- Carries one of two roll pivots of a camera gimbal, four pieces a year in all.
- Bolted flat against a thin aluminium bar. Datum: the pivot axis, square to the bar. The bar has an 8 mm hole on the axis and M3 holes 10 mm to either side.
- Takes a ball bearing of 3 × 10 × 4 mm on the side toward the bar, which keeps it from coming out.
- Behind the bearing a spacer, 5 mm across and 6 mm long, turns with the inner ring. A lock nut follows it and must turn clear of the block.
- The bar's top flange lies 8.5 mm above the axis.
- Radial load at the rear pivot, with the pull of the roll springs: 55 N in flight and 68 N on landing. The axis only rocks, 22° each way.

A 4 mm bearing and a 6 mm spacer add up to 10 mm, so I mill the block from 10 mm polycarbonate sheet. The nut then starts level with the rear face, and its corners stay within the outline of the 8 mm bore there, so it turns clear.

The bearing sits in a bore of 9.95 mm, 4 mm deep. That is a light press fit, which the plastic takes without reaming, and a 0.3 mm chamfer starts the ring straight. Behind it the bore narrows to 8 mm. This leaves a shoulder for the outer ring and 1.5 mm of air round the turning spacer. With the bar in front, the bearing is trapped on both sides without a circlip.

At 14 mm high the block stays 1.5 mm below the flange and keeps 2 mm of wall above and below the bearing. Landing presses the seat with 68 / (10 × 4) = 1.7 MPa. The 30 mm length leaves 3.4 mm between each bolt hole and the seat.

The part in build123d (millimetres):

```python
"""Bearing block."""

from build123d import *

BLOCK = 10
M3_HOLE = 3.2
BOX_H = 30
BEARING_D, BEARING_W, BEARING_RELIEF = 10, 4, 8  # 623, 3 x 10 x 4
BEARING_SEAT = BEARING_D - 0.05  # a press fit in polycarbonate
BLOCK_L, BLOCK_H, BLOCK_BOLTS = 30, 14, 20
SIDES = (-1, 1)


def both(*distances):
    return [way * distance for distance in distances for way in SIDES]


def holes(points, d=M3_HOLE):
    """Through holes in the part that is being built."""
    with Locations([(x, y, 0) for x, y in points]):
        Cylinder(d / 2, 4 * BOX_H, mode=Mode.SUBTRACT)


def rounded_polygon(corners):
    """corners: (x, y, radius)."""
    with BuildSketch(mode=Mode.PRIVATE) as outline:
        area = sum(a[0] * b[1] - a[1] * b[0] for a, b in zip(corners, corners[1:] + corners[:1]))
        Polygon(*[c[:2] for c in (corners if area > 0 else corners[::-1])], align=None)
        for x, y, radius in corners:
            fillet(outline.vertices().sort_by_distance((x, y, 0))[0], radius)
    return outline.sketch


corners = [(BLOCK_L / 2, y, 2) for y in both(BLOCK_H / 2)]

with BuildPart() as part:
    extrude(rounded_polygon(corners + [(-x, y, r) for x, y, r in corners[::-1]]), BLOCK)
    with Locations((0, 0, BLOCK)):
        CounterBoreHole(BEARING_RELIEF / 2, BEARING_SEAT / 2, BEARING_W)  # 623 bearing
    chamfer(part.faces().sort_by(Axis.Z)[-1].inner_wires().edges(), 0.3)
    holes([(x, 0) for x in both(BLOCK_BOLTS / 2)])

result = part.part
```
